Housing for the worm drive that turns a palletizing arm's base; 200 a year. Datum: floor z = 0, upright gear shaft on x = y = 0.

- Hangs under the base's flange at z = 140, on three M12 screws from above, 124 mm from the shaft at 160°, 212° and 328°.
- Worm wheel: 212 mm over its teeth, 40 mm wide, middle at z = 88.
- Worm: along x at y = −125, z = 88, 58 mm over its tips. Two bearings of 62 mm, outer faces at x = ±118. A cap and a motor bell close the ends at x = ±125, each with four M8 on 86 mm.
- Shaft's lower bearing: 90 mm, upper face at z = 57. The upper one sits in a neck with a 226 mm flange, 10 mm thick, flush with the top.
- Peak loads: 6.4 kN along the worm, about 5 kN sideways on the lower bearing.
- Runs in oil, in dust. Below z = 35 the base leaves 280 mm across x.

The case has to hold two crossed shafts in line and keep oil in. Grey iron, sand cast round one core, gives stiff walls and the oil bath in one piece.

Everything goes in through its own bearing openings. The wheel drops in from above through the neck's 226 mm seat, and the worm's 58 mm tips pass its 62 mm bearing seats, so there is no split line to leak.

The wheel's room is bored to 220 mm, because 4 mm of clearance is too little to trust to a cast wall. Its wall is about 25 mm thick there. The worm lies over a bath of 184 × 120 mm whose floor is at z = 45. Barrels 103 mm across carry the worm's bearings and their M8 threads.

Two M12 plugs on top fill and vent the case, and one low in the outer wall drains it. The lower bearing's boss ends at z = 10, clear of the floor. The case is milled from five sides.

The part in CadQuery (millimetres):

```python
"""Gear case."""

import math
import cadquery as cq

CLEAR = {3: 3.4, 4: 4.5, 5: 5.5, 6: 6.6, 8: 9, 10: 11, 12: 13.5, 16: 17.5}
LEAD_IN = 0.8
TIGHT = 0.02  # comes off the seats of the worm bearings' cups
SNUG = 0.04  # comes off the seat of the shaft's lower cup (P7)


class Holes:
    """Like holes; z of each place points out of the metal. Kinds: drill, tap, ream, flat (flat floor), sink (ends in the drill's point), seat (bored, with a lead-in)."""

    def __init__(self, places, d, depth, kind="drill"):
        self.places = places
        self.d = d
        self.depth = depth
        self.kind = kind


def up(z, x=0, y=0):
    return cq.Workplane("XY", origin=(x, y, z))


def down(z, x=0, y=0):
    return cq.Workplane(cq.Plane((x, y, z), (1, 0, 0), (0, 0, -1)))


def near(y, x=0, z=0):
    return cq.Workplane("XZ", origin=(x, y, z))


def front(x, y=0, z=0):
    return cq.Workplane(cq.Plane((x, y, z), (0, 1, 0), (-1, 0, 0)))


def rear(x, y=0, z=0):
    return cq.Workplane("YZ", origin=(x, y, z))


def polar(radius, angle):
    return radius * math.cos(math.radians(angle)), radius * math.sin(math.radians(angle))


def circle(face, d, count, *_):
    """A bolt circle whose holes straddle the face's x axis."""
    return [face.polarArray(d / 2, 180 / count, 360, count)]


TAPER_30210_OD = 90
TAPER_30206_OD = 62
WORM_OFFSET, WORM_Z = 125, 88
WHEEL_OD = 212
WHEEL_FACE = 40
WHEEL_CLEAR = 4  # from the tips of the wheel's teeth to the bored wall
CASE_HALF, CASE_BOTTOM, CASE_FLOOR, CASE_TOP, CASE_DRAFT = 125, 10, 25, 140, 1.2
CASE_BOLTS = [polar(124, angle) for angle in (160, 212, 328)]
LOWER_CUP = 57
NECK_FLANGE = 226
NECK_FOOT = CASE_TOP - 10
WORM_BOLTS = (86, 4, 8)
DRAIN_FACE = Holes([near(-204, 0, 54)], 24, 2.5, "flat")
WORM_ENDS = [front(-CASE_HALF, -WORM_OFFSET, WORM_Z), rear(CASE_HALF, -WORM_OFFSET, WORM_Z)]
CASE_HOLES = {
    "bolts": Holes([up(CASE_TOP).pushPoints(CASE_BOLTS)], 12, 32, "tap"),
    "tooling": Holes([up(CASE_TOP).pushPoints(CASE_BOLTS)], CLEAR[6], CASE_TOP - CASE_FLOOR),
    "above": Holes([up(CASE_TOP).pushPoints(CASE_BOLTS)], 15, 5, "sink"),
    "below": Holes([down(CASE_FLOOR, *spot) for spot in CASE_BOLTS], 15, 35, "sink"),
    "neck": Holes([up(CASE_TOP)], NECK_FLANGE, CASE_TOP - NECK_FOOT, "seat"),
    "wheel": Holes([up(NECK_FOOT)], WHEEL_OD + 2 * WHEEL_CLEAR, NECK_FOOT - WORM_Z + WHEEL_FACE / 2 + WHEEL_CLEAR, "seat"),
    "bearing": Holes([down(CASE_BOTTOM)], TAPER_30210_OD - SNUG, LOWER_CUP - CASE_BOTTOM, "seat"),
    "worm": Holes(WORM_ENDS, TAPER_30206_OD - TIGHT, 36, "seat"),
    "cap": Holes(circle(WORM_ENDS[0], *WORM_BOLTS), 8, 24, "tap"),
    "bell": Holes(circle(WORM_ENDS[1], *WORM_BOLTS), 8, 24, "tap"),
    "plugs": Holes([up(CASE_TOP).pushPoints([(-70, -165), (-10, -165)])], 12, 24, "tap"),
    "drain face": DRAIN_FACE,
    "drain": Holes([DRAIN_FACE.places[0].workplane(offset=-DRAIN_FACE.depth)], 12, 24, "tap"),
}


def revolved(points):
    """A section of (radius, z) turned about z."""
    return cq.Workplane("XZ").polyline(points).close().revolve(360, (0, 0, 0), (0, 1, 0))


def drill(part, *patterns):
    """Cuts the holes into the part."""
    for holes in patterns:
        r = holes.d / 2
        if holes.kind == "seat":
            mouth = [(0, 0), (r + LEAD_IN, 0), (r, -LEAD_IN)]
        else:
            mouth = [(0, 1), (r, 1)]
        point = 0.3 * holes.d if holes.kind == "sink" else 0
        tool = revolved([*mouth, (r, -holes.depth), (0, -holes.depth - point)]).val()
        for place in holes.places:
            part = part.cut(place.eachpoint(lambda loc: tool.moved(loc), True))
    return part


def gear_case_casting():
    body = (
        revolved([(0, CASE_BOTTOM), (60, CASE_BOTTOM), (66, CASE_FLOOR), (134.5, CASE_FLOOR), (137, CASE_TOP), (0, CASE_TOP)])
        .edges("%CIRCLE")
        .edges(cq.selectors.RadiusNthSelector(1))
        .fillet(6)
    )
    worm_housing = (
        down(CASE_TOP, 0, -120)
        .placeSketch(cq.Sketch().rect(2 * CASE_HALF - 6, 170).vertices().fillet(14))
        .extrude(CASE_TOP - CASE_FLOOR, taper=CASE_DRAFT)
        .faces("<Z")
        .edges()
        .fillet(6)
    )
    # the hollow corners between the worm's housing and the round wall
    body = (
        body.union(worm_housing)
        .edges(cq.selectors.BoxSelector((-125, -75, 25.5), (125, -58, 130)))
        .fillet(10)
    )
    body = body.union(rear(0, -WORM_OFFSET, WORM_Z).circle(51.5).extrude(CASE_HALF, both=True))

    # both corners of the cavity's floor are rounded
    cavity = (
        revolved([(0, 0), (40, 0), (40, 63), (62, 63), (70, 45), (106, 45), (107, CASE_TOP), (0, CASE_TOP)])
        .edges("%CIRCLE")
        .edges(cq.selectors.BoxSelector((-1, -1, 44), (1, 1, 46)))
        .fillet(6)
    )
    oil_bath = up(45, 0, -125).rect(184, 120).extrude(77).edges("|Z").fillet(15)
    return body.cut(cavity).cut(oil_bath)


result = drill(gear_case_casting(), *CASE_HOLES.values())
```
